The casing's front half shuts the contacts and arcs of a 690 V three-pole circuit breaker away from the operator, and carries the drive in front of them. With x from the centre line, y from the front edge of the feet and z from the floor, it meets the rear half at y = 146, where carriers at x = 0 and ±90 swing 26.5° on 11.8 mm trunnions at z = 160; arc chutes 73 wide drop in from above and stand at z = 246; a 20 mm main shaft turns at y = 50, z = 190, and its crank pairs, 16.4 wide with pins up to 22 long, reach in to the carriers; the mechanism bolts on at y = 70, x = ±56, and side plates stand at x = ±152. An upright M12 damper at x = 72.3, y = 69.5 takes the 8.6 J of an opening, and rubber buffers 14 across, 24 either side of each pole's middle at z = 203, catch the carriers. A trip unit in front is held by M4 screws at x = -142.5, z = 278, at x = -47, z = 302 and, at its foot, at x = -55, z = 34; leads run out to it at x = -105, z = 62. When closed, 616 N at each pole's contacts push the shaft forward with 616 × 64/56 = 0.7 kN while a toggle pushes its middle back with an estimated 1.8 kN; yearly need is 3,000.

One piece has to hold three poles, a shaft and a mechanism in line beside an arc, so it is compression moulded in SMC, which insulates and doesn't melt.

The shaft runs in four saddles bored 20.3. The outer two, at x = ±116, are built for caps, since the outer poles push the shaft forward. The inner two, at ±52, are open in front: there the toggle presses the shaft back into them.

Each pair of cranks passes a slot 24 wide, which leaves nearly 4 mm a side beside the plates, but only about 1 mm at the ends of the middle pair's pin. That slot faces the operator, so a brow follows the sweep of the carrier's top edge at 1.2 mm, and a sill closes in below.

The pole rooms are 75 wide at 90 pitch, with 15 mm partitions whose tongues reach 11 mm into the rear half. Ledges carry the chutes, and lipped rails along the wall tops hold their caps down against the gas. Screws go into pressed-in brass inserts. The one for the trip unit's foot, at x = -55, z = 34, would have barely 1.2 mm of SMC under it in the plain casing, which is likely to crack as the insert is pressed in. So a 12 mm boss stands round it from y = 70 to 82, which reaches down to z = 28 and leaves 3.1 mm.

CAD program (CadQuery, mm):

```python
"""Front casing."""

import math
import cadquery as cq

DRAFT = 0.5
LEAN = math.tan(math.radians(DRAFT))
SIDES = (-1, 1)


def polar(r, angle, centre=(0, 0)):
    return centre[0] + r * math.cos(math.radians(angle)), centre[1] + r * math.sin(math.radians(angle))


def heading(a, b):
    return math.degrees(math.atan2(b[1] - a[1], b[0] - a[0]))


def wide(size, middle=0):
    return middle - size / 2, middle + size / 2


def inset(pair, by):
    return pair[0] + by, pair[1] - by


PLATE = 3  # thickness of the side plates
SIDE_X = 155
SIDE_IN = SIDE_X - PLATE
POLE_PITCH = 90
POLES = (-POLE_PITCH, 0, POLE_PITCH)
PARTITIONS = (-POLE_PITCH / 2, POLE_PITCH / 2)
CASE_X, CASE_Z = 136.5, (30, 318)
CASE_FRONT = 70
CASE_WALL = 78
CASE_SPLIT = 146
CAVITY, CAVITY_Y, CAVITY_FLOOR = 75, (85, 175), 97
EAR_FRONT = 62
SIDE_FRAME_Y = 96
TIE_X, TIE_Z, EAR_SCREW_Z = 143.5, (79, 266), 307
TIES, TIE_SEAT_Y = [(s * TIE_X, z) for s in SIDES for z in TIE_Z], CASE_FRONT + 1.6
PARTITION_SCREW_Y, PARTITION_SCREW_Z = CASE_WALL + 0.5, (145, 256)
SIDE_SCREWS, SMALL_SIDE_SCREWS = [(86, 60), (116, 169), (131, 285), (168, 66), (206, 193)], [(86, 243), (182, 207), (206, 219)]  # M6, M4
SIDE_BOSSES = SIDE_SCREWS + SMALL_SIDE_SCREWS
INSERTS = {6: (8, 10), 4: (5.6, 8)}  # thread: outside, length
INSERT_ROOM = 1.5  # under an insert, for the screw's tip
TONGUE_X, TONGUE_W, TONGUES_Z = 131.7, 3, ((40, 148), (172, 276))  # they locate the halves and stop arc gas
LAP, LAP_W, LAP_WEB, LAP_Z, LAP_NECK = 11, 10, 2.8, (90, 282), 18  # the partitions interlock: 14 of creepage to a casing screw, 37 from pole to pole
CRANK_SLOT, GAS_SILL_Z, GAS_GAP = (24, (156, 204)), (149, 153), 1.2  # a sill and a brow close round the carrier and keep arc gas from the crank's slot
LEAD_WINDOW = (-105, 62)
CARRIER_PIVOT = (CASE_SPLIT, 160)
CARRIER_FRONT = -28
CARRIER_Z = (-9, 77)
TRUNNION = 12
BUFFER_X, BUFFER_Y, BUFFER_Z, BUFFER_D, BUFFER_GRIP = 24, (82, 88), 203, 14, 0.4  # the open carrier lies on them
BUFFERS = [(x + s * BUFFER_X, BUFFER_Z) for x in POLES for s in SIDES]
FINGER_T = 5
CHUTE_W = 73
CHUTE_Z = (246, CASE_Z[1])
CHUTE_SCREW_Y = 77.5
CAP_W = 83
CAP_T = 8
CAP_LIP = 5
MAIN = (50, 190)
MAIN_D = 20
MAIN_SWING = 50
MAIN_PLAY = 0.3
CRANK_R = 34
CRANK_OPEN = polar(CRANK_R, -MAIN_SWING, MAIN)
SADDLE_X = 116
SADDLE_Y = 64
SADDLE_W = 14
SADDLE_SCREW = 20
DAMPER = (72.3, 69.5)
DAMPER_BODY = (12, 50)
DAMPER_LUG = ((61, 83), (137, 149), 59)
PIN_CHANNEL = (140, 20)
MECH_SCREW_X, MECH_SCREW_Z = 56, (56, 127, 224)
SHELF_EAR_Z = 238
TRIP_EARS, TRIP_FOOT_SCREW = [(-142.5, 278), (-47, 302)], (-55, 34)


def closed(arcs):
    """A face from corners given as (start, middle, end) of an arc, or one point, joined by lines."""
    points = [point for arc in arcs for point in arc]
    if sum(a[0] * b[1] - b[0] * a[1] for a, b in zip(points, points[1:] + points[:1])) < 0:
        arcs = [arc[::-1] for arc in arcs[::-1]]
    outline = cq.Workplane("XY").moveTo(*arcs[0][0])
    for arc, following in zip(arcs, arcs[1:] + arcs[:1]):
        if len(arc) == 3:
            outline = outline.threePointArc(arc[1], arc[2])
        if math.dist(arc[-1], following[0]) > 1e-6:
            outline = outline.lineTo(*following[0])
    return cq.Face.makeFromWires(outline.wire().val())


def belt(*nodes):
    """The outline that runs anticlockwise round (centre, radius) nodes; a negative radius is a hollow."""
    normals = [heading(a, b) - math.degrees(math.acos((ra - rb) / math.dist(a, b))) for (a, ra), (b, rb) in zip(nodes, nodes[1:] + nodes[:1])]
    arcs = []
    for k, (centre, r) in enumerate(nodes):
        sweep = (normals[k] - normals[k - 1]) % 360 - (360 if r < 0 else 0)
        arcs.append([polar(r, normals[k - 1] + sweep * f, centre) for f in (0, 0.5, 1)] if r else [centre])
    return closed(arcs)


def rounded(*corners):
    """A polygon of (u, v) or (u, v, radius) corners."""
    arcs = []
    for k, corner in enumerate(corners):
        point, r = corner[:2], sum(corner[2:])
        come, go = heading(corners[k - 1], point), heading(point, corners[(k + 1) % len(corners)])
        bend = (go - come + 180) % 360 - 180
        start = polar(-r * math.tan(math.radians(abs(bend) / 2)), come, point)
        inward = come + math.copysign(90, bend)
        arcs.append([polar(-r, inward + bend * f, polar(r, inward, start)) for f in (0, 0.5, 1)] if r else [point])
    return closed(arcs)


def mirrored(*half):
    """Corners of an outline that is symmetric about u = 0, from those of its right half."""
    return [*half, *[(-c[0], *c[1:]) for c in half[::-1]]]


def rect(us, vs, r=0):
    return rounded((us[0], vs[0], r), (us[1], vs[0], r), (us[1], vs[1], r), (us[0], vs[1], r))


def handed(s, a, b):
    return s * a, s * b


def prism(axis, faces, start, end, draft=0):
    """Extrudes sections along x (drawn in y, z), y (x, z) or z (x, y); with draft they narrow toward the end."""
    name, origin = {"x": ("YZ", (start, 0, 0)), "y": ("XZ", (0, start, 0)), "z": ("XY", (0, 0, start))}[axis]
    place = cq.Location(cq.Plane.named(name, origin))
    length = (start - end) if axis == "y" else (end - start)
    solids = []
    for face in faces if isinstance(faces, list) else [faces]:
        solid = cq.Solid.extrudeLinear(face, cq.Vector(0, 0, abs(length)), draft)
        solids.append((solid if length > 0 else solid.mirror("XY")).moved(place))
    return cq.Workplane("XY").newObject(solids)


def gathered(parts):
    """Several workplanes' solids on one."""
    return cq.Workplane("XY").newObject([solid for part in parts for solid in part.vals()])


def discs(d, *centres):
    return [cq.Face.makeFromWires(cq.Wire.makeCircle(d / 2, cq.Vector(*centre, 0), cq.Vector(0, 0, 1))) for centre in centres]


FRONT = (0, -1, 0)
UP = (0, 0, 1)
MECH_SEATS = [((s * MECH_SCREW_X, CASE_FRONT, z), FRONT) for s in SIDES for z in MECH_SCREW_Z]
SHELF_SEATS = [((x, CASE_FRONT, SHELF_EAR_Z), FRONT) for x in PARTITIONS]
SADDLE_SEATS = [((s * SADDLE_X, SADDLE_Y, MAIN[1] + k * SADDLE_SCREW), FRONT) for s in SIDES for k in SIDES]
CHUTE_SEATS = [((x, CHUTE_SCREW_Y, CASE_Z[1]), UP) for x in POLES]
SIDE_SEATS = [((s * SIDE_IN, y, z), (s, 0, 0)) for s in SIDES for y, z in SIDE_SCREWS]
PARTITION_SEATS = [((x, CASE_SPLIT + LAP, z), FRONT) for x in PARTITIONS for z in PARTITION_SCREW_Z]
FRONT_SEATS = MECH_SEATS + SHELF_SEATS + SADDLE_SEATS + CHUTE_SEATS + [seat for seat in SIDE_SEATS if seat[0][1] < CASE_SPLIT]
PILLAR_SEATS = [((x, EAR_FRONT, z), FRONT) for x, z in TRIP_EARS]
SMALL_SEATS = [((s * SIDE_IN, y, z), (s, 0, 0)) for s in SIDES for y, z in SMALL_SIDE_SCREWS]
SMALL_FRONT_SEATS = [*PILLAR_SEATS, ((TRIP_FOOT_SCREW[0], CASE_FRONT, TRIP_FOOT_SCREW[1]), FRONT), *[seat for seat in SMALL_SEATS if seat[0][1] < CASE_SPLIT]]


def insert_holes(thread, seats):
    """Tapered, so that the knurl bites from 4 under the mouth."""
    outside, length = INSERTS[thread]
    radii = [outside / 2 + LEAN * (4 - depth) for depth in (length + INSERT_ROOM, -INSERT_ROOM)]
    cones = []
    for point, way in seats:
        bottom = cq.Vector(*point) - cq.Vector(*way) * (length + INSERT_ROOM)
        cones.append(cq.Solid.makeCone(*radii, length + 2 * INSERT_ROOM, bottom, cq.Vector(*way)))
    return cq.Workplane("XY").newObject(cones)


def between_bosses(low, high, bosses, size=14):
    """The stretches from low to high that are cored out between bosses."""
    ends = [low, *[end for z in sorted(bosses) for end in wide(size, z)], high]
    return [pair for pair in zip(ends[::2], ends[1::2]) if pair[1] - pair[0] > 7]


def cavity_section(x):
    """A pole's room, open at the top, with the ledges that carry the arc chute."""
    w, ledge = CAVITY / 2, CHUTE_Z[0] - 0.5
    section = rounded(*mirrored((w, CAVITY_FLOOR, 3), (w, ledge - 4), (w - 4, ledge - 4), (w - 4, ledge), (w, ledge), (w, CASE_Z[1] + 5)))
    return section.moved(cq.Location((x, 0, 0)))


def side_bosses(root, low, high):
    """Bosses for the side plates' screws that lie between low and high; they taper away from the root."""
    bosses = []
    for y, z in SIDE_BOSSES:
        if low < y < high:
            foot = math.copysign(7 + 2 * LEAN * abs(y - root), y - root)
            for s in SIDES:
                bosses.append(prism("x", belt(((y, z), 7), ((root, z + foot), 0), ((root, z - foot), 0)), *handed(s, 134, SIDE_IN)))
    return gathered(bosses)


def tongues(play=0):
    return [rect(wide(TONGUE_W + 2 * play, s * TONGUE_X), inset(zs, -play), 1) for s in SIDES for zs in TONGUES_Z]


def laps(play=0, top=LAP_Z[1]):
    """The partitions' tongues, which narrow to a web between the carriers' trunnions."""
    w, web, (low, high) = LAP_W / 2 + play, LAP_WEB / 2 + play, wide(LAP_NECK - 2 * play, CARRIER_PIVOT[1])
    section = rounded(*mirrored((w, LAP_Z[0] - play), (w, low), (web, low), (web, high), (w, high), (w, top)))
    return [section.moved(cq.Location((x, 0, 0))) for x in PARTITIONS]


def cap_rails():
    """Along the tops of the walls: the chutes drop in between their lips, and the caps slide in under them."""
    root, under, stem, head = CASE_Z[1] - 2, CASE_Z[1] + CAP_T + 0.1, (POLE_PITCH - CAP_W) / 2 - 0.3, (POLE_PITCH - CHUTE_W) / 2 - 0.5
    lip = [(stem, root), (stem, under), (head, under), (head, under + CAP_LIP)]
    outer = [(1.5 * POLE_PITCH - u, z) for u, z in lip] + [(CASE_X, under + CAP_LIP), (CASE_X, root)]
    return [rounded(*mirrored(*lip)).moved(cq.Location((x, 0, 0))) for x in PARTITIONS] + [rounded(*[(s * u, z) for u, z in outer]) for s in SIDES]


def gas_shields():
    """A brow that follows the sweep of each carrier's top edge, notched for the arcing finger, and a sill before its apron."""
    wall, top, edge = CAVITY_Y[0] - 1, CHUTE_Z[0] - 2, (CARRIER_FRONT, CARRIER_Z[1])
    r, shut = math.hypot(*edge) + GAS_GAP, heading((0, 0), edge) - 2
    root = math.degrees(math.acos((wall - CARRIER_PIVOT[0]) / r))
    arc = [polar(r, angle, CARRIER_PIVOT) for angle in (root, (root + shut) / 2, shut)]
    shields = (
        prism("x", closed([arc, [(arc[-1][0], top - 0.5)], [(wall, top)]]), *wide(CAVITY + 1))
        .cut(prism("y", rect(wide(FINGER_T + 3), (BUFFER_Z, top + 1)), CASE_SPLIT, 102, DRAFT))
        .union(prism("y", rect(wide(CAVITY + 1), GAS_SILL_Z), wall, CARRIER_PIVOT[0] - math.hypot(CARRIER_FRONT, CARRIER_Z[0]) - GAS_GAP / 2, DRAFT))
    )
    return gathered(shields.translate((x, 0, 0)) for x in POLES)


def trunnion_seats():
    return gathered(prism("x", discs(TRUNNION, CARRIER_PIVOT), *wide(CAVITY + 12, x)) for x in POLES)


low, top = CASE_Z
casing = (
    prism("y", rect(wide(2 * CASE_X), CASE_Z), CASE_WALL, CASE_SPLIT, DRAFT)
    .union(prism("y", rect(wide(2 * SIDE_IN), (low, 274)), CASE_WALL, SIDE_FRAME_Y, DRAFT))
    .union(prism("y", rounded(*mirrored((SIDE_IN, low), (SIDE_IN, 274), (CASE_X, 274), (CASE_X, top))), CASE_WALL, CASE_FRONT, DRAFT))
    .cut(prism("y", [rect(xs, (low + 5, top - 15), 3) for xs in ((-133, -63), (-42, 42), (63, 133))], CASE_FRONT, CASE_WALL, DRAFT))
    .union(prism("y", [*discs(17, *[(x, PARTITION_SCREW_Z[0]) for x in PARTITIONS]), *[belt(((x, SHELF_EAR_Z), 8.5), ((x, PARTITION_SCREW_Z[1]), 8.5)) for x in PARTITIONS]], CASE_WALL, CASE_FRONT, DRAFT))
    .cut(prism("y", rect(wide(PIN_CHANNEL[0]), wide(PIN_CHANNEL[1], CRANK_OPEN[1])), CASE_FRONT, CASE_WALL, DRAFT))  # way in for the middle link pin
    .union(prism("y", [rect(handed(s, 128, 157), (273, top - 1), 1.5) for s in SIDES] + discs(12, TRIP_EARS[1]), CASE_WALL, EAR_FRONT, DRAFT))
)
# a boss round the insert for the trip unit's foot, which lies close to the underside; it narrows both ways from the parting
for end in (CASE_FRONT, CASE_FRONT + 12):
    casing = casing.union(prism("y", discs(12, TRIP_FOOT_SCREW), CASE_WALL, end, DRAFT))
# saddles of the main shaft
casing = (
    casing
    .union(prism("y", [rect(wide(w, s * x), wide(h, MAIN[1]), 2) for s in SIDES for x, w, h in ((SADDLE_X, 12, MAIN_D - 1), (52, 12, 30))], CASE_WALL, MAIN[0] + 2, DRAFT))
    .union(prism("y", [rect(wide(SADDLE_W, s * SADDLE_X), wide(54, MAIN[1]), 2) for s in SIDES], CASE_WALL, SADDLE_Y, DRAFT))
    .cut(prism("x", discs(MAIN_D + MAIN_PLAY, MAIN), -CASE_X, CASE_X))
)
# the damper's forked lug
casing = (
    casing
    .union(prism("y", rect(*DAMPER_LUG[:2], 1), CASE_WALL, DAMPER_LUG[2]))
    .cut(prism("z", belt((DAMPER, DAMPER_BODY[0] / 2 + 0.1), ((DAMPER[0], MAIN[0]), DAMPER_BODY[0] / 2 + 0.3)), *DAMPER_LUG[1]))
)
# pole rooms, crank slots, the leads' window, grooves and coring
casing = (
    casing
    .cut(prism("y", [cavity_section(x) for x in POLES] + [rect(wide(CAVITY, x), (low + 6, CAVITY_FLOOR - 6), 3) for x in POLES], CASE_SPLIT, CAVITY_Y[0], DRAFT))
    .cut(prism("y", [rect(wide(CRANK_SLOT[0], x), CRANK_SLOT[1], 3) for x in POLES] + [rect(wide(24, LEAD_WINDOW[0]), wide(14, LEAD_WINDOW[1]), 3)], CAVITY_Y[0], CASE_WALL - 1, DRAFT))
    .union(prism("y", laps(), CASE_SPLIT, CASE_SPLIT + LAP, DRAFT))
    .union(prism("y", cap_rails(), CASE_WALL, CASE_SPLIT, DRAFT))
    .union(gas_shields())
    .cut(prism("y", [rect(xs, (226, 239), 3) for xs in ((-131, -66), (-36, 36), (66, 131))], CASE_WALL, 92, DRAFT))
    .cut(prism("y", [rect(wide(5.6, x), zs, 2) for x in PARTITIONS for zs in between_bosses(low + 6, top - 6, (*LAP_Z, *PARTITION_SCREW_Z, *wide(10, CARRIER_PIVOT[1])))], CASE_SPLIT + LAP, CAVITY_Y[0] - 2, DRAFT))
    .cut(prism("y", [rect(handed(s, 137.5, 148), zs, 2) for s in SIDES for zs in between_bosses(low + 5, 274, (*TIE_Z, *[z for y, z in SIDE_BOSSES if y < SIDE_FRAME_Y]), 17)], CASE_FRONT, SIDE_FRAME_Y - 5, DRAFT))
    .cut(prism("y", tongues(0.2), CASE_SPLIT, CASE_SPLIT - TONGUE_W - 0.5, DRAFT))
    .union(side_bosses(SIDE_FRAME_Y - 1, SIDE_FRAME_Y, CASE_SPLIT))
    .union(prism("y", [rect(handed(s, 134, SIDE_IN), (272, 293.2)) for s in SIDES], CASE_WALL, SIDE_FRAME_Y, DRAFT))
)
for s in SIDES:
    casing = casing.cut(prism("x", rect((CASE_WALL + 0.5, SIDE_FRAME_Y - 3), (274.5, 290), 2), *handed(s, SIDE_IN, 133), DRAFT))
casing = (
    casing
    .cut(trunnion_seats())
    .cut(prism("y", discs(7.8, *[(x, z) for (x, _, z), _ in PARTITION_SEATS]), PARTITION_SCREW_Y, CASE_SPLIT + LAP, DRAFT))  # 6.4 at the tongue, which bears on the insert
    .cut(prism("y", discs(12.6, *[(x, z) for (x, _, z), _ in PARTITION_SEATS]), CASE_FRONT, PARTITION_SCREW_Y, DRAFT))
    .cut(prism("y", discs(7, *TIES, *mirrored((TIE_X, EAR_SCREW_Z))), EAR_FRONT, SIDE_FRAME_Y, DRAFT))
    .cut(prism("y", discs(12.6, *TIES), CASE_FRONT, TIE_SEAT_Y, DRAFT))
    .cut(prism("y", discs(BUFFER_D - BUFFER_GRIP, *BUFFERS), CAVITY_Y[0], BUFFER_Y[0]))
    .cut(insert_holes(6, FRONT_SEATS))
    .cut(insert_holes(4, SMALL_FRONT_SEATS))
    .cut(prism("y", discs(4.5, TRIP_FOOT_SCREW), CASE_FRONT, CASE_FRONT + 12, DRAFT))
)

result = casing
```
